- A door in the side of a robot's base. It closes a window and carries the small board that holds the encoders' backup cells, so a fitter can change the cells from outside.
- Datum: distance back from the robot's upright axis, then height over the mounting face, in mm.
- The window is a four-sided opening with corner centres at (118, 35), (118, 153), (68, 153) and (89, 35), each of 3 mm radius.
- M3 threads in the flat face round it: (66, 162), (123, 162), (123, 24), (90, 24).
- Board: 92 × 37 mm, long side upright, with 3.2 mm holes at (100.8, 150), (86.3, 66) and (115.3, 66). It hangs inside the window, clear of the door.
- Load: the board and two AA cells.
- Visible from outside; dry air, IP40.
- 1,500 needed yearly.

Cells and board weigh little, so thin sheet will do: 1.5 mm DC01, laser cut and painted because it shows.

The outline is drawn as 5 mm radii round the four screws, joined by straight lines. That leaves 3.3 mm of metal round each 3.4 mm hole. It overlaps the window by 7 mm at the rear and about 2.5 mm along the slanted front edge, where the screws lie close to the opening.

The board's three points are plain 4.2 mm holes for self-clinching M3 standoffs. They are pressed into the sheet, so the outside shows no screw heads at the board, and the board comes away with the door as one unit. The three points form a triangle, so the board isn't twisted if the sheet is slightly bowed.

The plate stays flat. The laser cuts outline and all seven holes in one setting, which keeps the board in line with the window.

The model, in FreeCAD:

```python
"""Side plate."""

import FreeCAD as App
import Part
from FreeCAD import Vector

CLEAR = {2.5: 2.9, 3: 3.4, 4: 4.5, 5: 5.5, 6: 6.6, 8: 9}  # ISO 273, medium

SIDE_SCREWS = [(66, 162), (123, 162), (123, 24), (90, 24)]


def sized(spots, *size):
    return [(*spot, *size) for spot in spots]


BOARD_HOLES = [(42, 0), (-42, 14.5), (-42, -14.5)]
BOARD_YZ = (100.8, 108)
STANDOFF = (4.2, 8)
BOARD_POSTS = [(BOARD_YZ[0] + v, BOARD_YZ[1] + u) for u, v in BOARD_HOLES]

t = 1.5
rim = 5
holes = [*sized(SIDE_SCREWS, CLEAR[3]), *sized(BOARD_POSTS, STANDOFF[0])]

corners = [Vector(u, v, 0) for u, v in SIDE_SCREWS[::-1]]
outline = Part.makePolygon(corners + corners[:1]).makeOffset2D(rim)
plate = Part.Face(outline).extrude(Vector(0, 0, t))
plate = plate.cut([Part.makeCylinder(d / 2, t + 2, Vector(u, v, -1)) for u, v, d in holes])

result = plate
Part.show(result)
```
